Each pair of track wheels or rollers on a slope mower turns on one fixed axle; at eight per machine that makes 1,600 a year. The axle passes through a welded sleeve, 60 mm long with a 25.2 mm bore.

On each side, outward from the sleeve, follow a seal ring 9 mm long and a bearing with a 25 mm bore, 25.4 mm wide. The inner rings stand still, and the whole row must be clamped endwise between 30 mm washers. Taken from the sleeve's middle, the bearings' centres lie at 51.7 mm.

Each bearing can load the axle with 3.8 kN across it and, when the mower stands across a 50-degree slope, with a tilting moment of 250 N m. Seals and caps keep mud and water out.

The stack is 60 + 2 x (9 + 25.4) = 128.8 mm long. I make the axle 128 mm, so that each end stops 0.4 mm inside its bearing and the washers clamp the rings, not the shaft. Each end is tapped M10, 22 mm deep, for the screw that does this.

Bending is worst where the axle leaves the sleeve, 21.7 mm from the bearing's centre. There 3.8 kN gives 82 N m, and the tilting moment adds 250. Over a section modulus of 1,530 mm³ that makes 217 MPa, if both act in one plane. Normalised C45 yields at about 300, so plain C45 is enough. The drilled holes end before this section.

It is turned from bar and ground to 24.98 mm along its whole length, so that the bearings slide on by hand. A plain cylinder has no shoulder to raise the stress. Oil is enough protection behind the seals.

CAD program (build123d, mm):

```python
"""Axle, along z from one end at z = 0; the sleeve's middle lies at z = 64."""

import math
from build123d import *

PITCH = {3: 0.5, 4: 0.7, 5: 0.8, 6: 1, 8: 1.25, 10: 1.5, 12: 1.75, 16: 2}  # metric coarse threads
DISC_GAP = 28
BEARING_BORE = 25
BEARING_W = 25.4
SEAL_RING_L = 9
SLEEVE_IN = 2
DISC_BEARING = SLEEVE_IN + SEAL_RING_L
DISC_CLIP = DISC_BEARING + BEARING_W
AXLE_D, AXLE_L, AXLE_THREAD = BEARING_BORE - 0.02, 2 * (DISC_GAP + DISC_CLIP - 0.4), (10, 22, 28)


def outline(corners):
    """A face through corners (x, y), or (x, y, radius) where the corner is rounded."""
    points, runs = [Vector(c[0], c[1]) for c in corners], []
    for k, (corner, point) in enumerate(zip(corners, points)):
        if len(corner) < 3 or not corner[2]:
            runs.append([point])
            continue
        back, ahead = (points[k - 1] - point).normalized(), (points[(k + 1) % len(points)] - point).normalized()
        half = math.radians(back.get_angle(ahead)) / 2
        reach = corner[2] / math.tan(half)
        runs.append([point + back * reach, point + (back + ahead).normalized() * (corner[2] / math.sin(half) - corner[2]), point + ahead * reach])
    edges = []
    for run, following in zip(runs, runs[1:] + runs[:1]):
        if len(run) == 3:
            edges.append(Edge.make_three_point_arc(*run))
        if (following[0] - run[-1]).length > 1e-5:
            edges.append(Edge.make_line(run[-1], following[0]))
    face = Face(Wire(edges))
    return face if face.normal_at().Z > 0 else -face


def tapped(d, thread, depth, spots, plane):
    """Blind tapped holes into the face on plane."""
    core = (d - PITCH[d]) / 2
    section = Plane.XZ * outline([(0, 0), (d / 2, 0), (d / 2, -thread), (core, -thread), (core, -depth), (0, -depth - 0.6 * core)])
    hole = Solid.revolve(section, 360, Axis.Z)
    add([plane.location * Pos(*spot) * hole for spot in spots], mode=Mode.SUBTRACT)


def turned(profile, mode=Mode.ADD):
    """Revolves the half section (radius, z) about z."""
    revolve(Plane.XZ * outline(profile), Axis.Z, mode=mode)


def facing(z, up=1):
    return Plane((0, 0, z), (1, 0, 0), (0, 0, up))


def shaft(d, length, screw, thread, depth):
    """Adds a plain shaft that is tapped at both ends."""
    turned([(0, 0), (d / 2 - 1, 0), (d / 2, 1), (d / 2, length - 1), (d / 2 - 1, length), (0, length)])
    for end in (facing(0, -1), facing(length)):
        tapped(screw, thread, depth, [(0, 0)], end)


with BuildPart() as axle:
    shaft(AXLE_D, AXLE_L, *AXLE_THREAD)

result = axle.part
```
